Laboratory staff lower a 96-well plate into a holder that lies loose in an instrument's drawer. They lift the holder out to wash it.

- Plate: 127.76 x 85.48 mm with a skirt 8 mm high. The skirt stands 2 mm above the pocket floor. Fingers must be able to grip it, and well A1 must be marked.
- Drawer pocket: 148.8 x 104.8 mm at the mouth, 7 mm deep, 1° taper, 5 mm corner radii, one corner cut by 8 mm: the rear left seen from the front, where well A1 lies. Its floor is open over 141 x 103.4 mm.
- From below, a hot block of 110 x 74 mm rises 3.7 mm above the pocket floor and lifts the plate. Two 4 mm pins rise past the holder, 74.5 mm each way from its centre lengthwise and 22 mm to the front.
- When the block goes down, a stuck plate can pull on the holder with 220 N: 200 N from the motor and 20 N of weight.
- Washed with water and 70% ethanol.
- Quantity: 1,200 a year.

The holder has to locate a plate, let a block through its middle and still resist 220 N. It is milled from 6061-T6 and anodised for washing.

The nest is 128.4 x 86.2 mm, about 0.7 mm larger than the plate, with a 45° lead-in. It is 5 mm deep, so 3 mm of skirt stands proud. Notches 40 mm long at both long sides let fingers reach lower. A cutter leaves round inside corners, so 7 mm reliefs clear those of the plate.

The 118 x 78 mm opening passes the block with 4 and 2 mm a side. That leaves side rails 13 mm wide, and only 2 mm thick at the notches. If the rails took the whole load over the 141 mm floor opening, the stress would be 110 x 141 / 8 / (13 x 2² / 6) = 224 MPa. 6061-T6 yields at about 275 MPa; glass-filled PBT would break.

One cut corner allows one position only, and a 3 mm hole beside it marks A1. Two 10 mm notches clear the pins.

The part in CadQuery (millimetres):

```python
"""Plate holder."""

import cadquery as cq

HOLDER_W, HOLDER_L, HOLDER_H, NEST_W, NEST_L, NEST_DEEP, NEST_RELIEF, NEST_NOTCH, KEY_CORNER = 104, 148, 7, 86.2, 128.4, 5, 7, 40, 8
BLOCK_W = 74
BLOCK_L = 110
LOCATOR_X = -22
LOCATOR_Y = 74.5
LOCATOR_D = 4
STAND = (True, True, False)

LOCATORS = [(LOCATOR_X, -LOCATOR_Y), (LOCATOR_X, LOCATOR_Y)]


def holder_blank():
    """One corner is cut, at A1, so that the holder seats one way only."""
    return (
        cq.Workplane("XY")
        .box(HOLDER_W, HOLDER_L, HOLDER_H, centered=STAND)
        .edges("|Z").edges("<X or <Y").fillet(5)
        .edges("|Z and >X and >Y").chamfer(KEY_CORNER)
    )


nest_lead_in = (
    cq.Workplane("XY", origin=(0, 0, HOLDER_H - 1))
    .box(NEST_W + 2, NEST_L + 2, 2, centered=STAND)
    .edges("|Z").fillet(3)
    .faces("<Z").edges().chamfer(1)
)

block_window = cq.Sketch().rect(BLOCK_W + 4, BLOCK_L + 8).vertices().fillet(4.5)

holder = (
    holder_blank()
    .faces(">Z").workplane(origin=(0, 0, 0))
    .pushPoints(LOCATORS).circle((LOCATOR_D + 6) / 2).cutThruAll()
    .faces(">Z").workplane(origin=(0, 0, 0))
    .rect(NEST_W, NEST_L).cutBlind(-NEST_DEEP)  # SBS nest
    .cut(nest_lead_in)
    .faces(">Z").workplane(origin=(0, 0, 0))
    .rarray(NEST_W - 3, NEST_L - 3, 2, 2).circle(NEST_RELIEF / 2).cutBlind(-NEST_DEEP)
    .faces(">Z").workplane(origin=(0, 0, 0))
    .rect(HOLDER_W, NEST_NOTCH).cutBlind(-NEST_DEEP)  # finger notches
    .faces(">Z").workplane(origin=(0, 0, 0))
    .placeSketch(block_window).cutThruAll()
    .faces(">Z").workplane(origin=(0, 0, 0))
    .pushPoints([(NEST_W / 2 - 10, NEST_L / 2 + 5.5)]).hole(3)  # marks A1
)

result = holder
```
